To change a fan in a running switch, someone hooks a finger behind this part and pulls the fan unit straight out. It stands on the unit's 1 mm steel rear plate, over the fan's outlet, so it should block little air. The plate has two 3.2 mm holes on its vertical centreline, 26.4 mm apart, for 2.9 x 9.5 mm tapping screws driven from inside. A thumb pad for the latch stands 27 mm to one side and needs free access. The part may stand out up to 35 mm behind the plate. If the unit is still latched it gets a tug of 50 N. The outgoing air is warm, and the material must not feed a fire. Four per switch make 16,000 a year.

PC-ABS of grade V0 is tough, resists fire and moulds in one shot. The shape is a bar on two round legs, upright on the centreline: the pull stays straight, the thumb has its side free, and only a strip 8.8 mm wide stands in the air.

Legs of 6.8 mm at 26.4 mm leave 19.6 mm between them, and the bar starts 18 mm off the plate: room for one finger. The bar is 3 mm thick, with its outer edges rounded by 1 mm. The edges under it, where the finger pulls, are drawn square: they need a radius of 0.5 mm before the mould is made, which then parts 0.5 mm higher. The bar overhangs the legs by only 1 mm, so the radius where they meet must shrink from 0.8 to 0.4 mm to make room. A 50 N pull at its middle gives 50 x 26.4 / 4 = 330 N mm, about 27 MPa, roughly half of what the plastic bears.

The legs are hollow, to keep the walls even. The lower 10 mm tapers from 2.5 to 2.2 mm and takes 8.5 mm of screw thread; above it a wider core runs out through the bar. The legs narrow toward the plate, so they draw from the mould, which parts under the bar.

CAD program (OpenSCAD, mm):

```openscad
// Fan handle. A bar on two hollow legs; z = 0 on the fan unit's rear plate.

$fn = 96;
eps = 0.01;

GRILLE_PITCH = 4.4;
HANDLE_SPAN = 6 * GRILLE_PITCH;
HANDLE_H = 18;
HANDLE_GRIP = 10;

function about(middle, size) = [middle - size / 2, middle + size / 2];

legs = [for (y = about(0, HANDLE_SPAN)) [0, y]];
leg_d = 6.8;
bar = 3;
bar_taper = 2;
bar_fillet = 1;
leg_fillet = 0.8;

function arc(centre, r, from, to, steps = 24) = [
    for (i = [0 : steps])
        let (a = from + (to - from) * i / steps)
            centre + r * [cos(a), sin(a)]
];

module at_legs() {
    for (p = legs) translate(p) children();
}

module cones(bottom_r, top_r, height, z = 0) {
    at_legs() translate([0, 0, z]) cylinder(h = height, r1 = bottom_r, r2 = top_r);
}

module bar_end() {
    r = leg_d / 2 + 1;
    z = bar - bar_fillet;
    centre = [r - z * tan(bar_taper) - bar_fillet / cos(bar_taper), z];
    rotate_extrude()
        polygon(concat(
            [[0, 0], [r, 0]],
            arc(centre, bar_fillet, bar_taper, 90),
            [[0, bar]]
        ));
}

module leg() {
    bottom_r = leg_d / 2 - 0.3;
    flare = atan((leg_d / 2 - bottom_r) / HANDLE_H);
    z = HANDLE_H - leg_fillet;
    centre = [bottom_r + z * tan(flare) + leg_fillet / cos(flare), z];
    rotate_extrude()
        polygon(concat(
            [[0, 0], [bottom_r, 0]],
            // the circles where the legs meet the bar
            arc(centre, leg_fillet, 180 - flare, 90),
            // the leg's root inside the bar
            [[centre[0], HANDLE_H + bar / 2], [0, HANDLE_H + bar / 2]]
        ));
}

module handle() {
    difference() {
        union() {
            translate([0, 0, HANDLE_H]) hull() at_legs() bar_end();
            at_legs() leg();
        }
        cones(1.25, 1.1, HANDLE_GRIP + 2 * eps, z = -eps);
        cones(1.5, 1.7, HANDLE_H + bar - HANDLE_GRIP + eps, z = HANDLE_GRIP);
    }
}

handle();
```
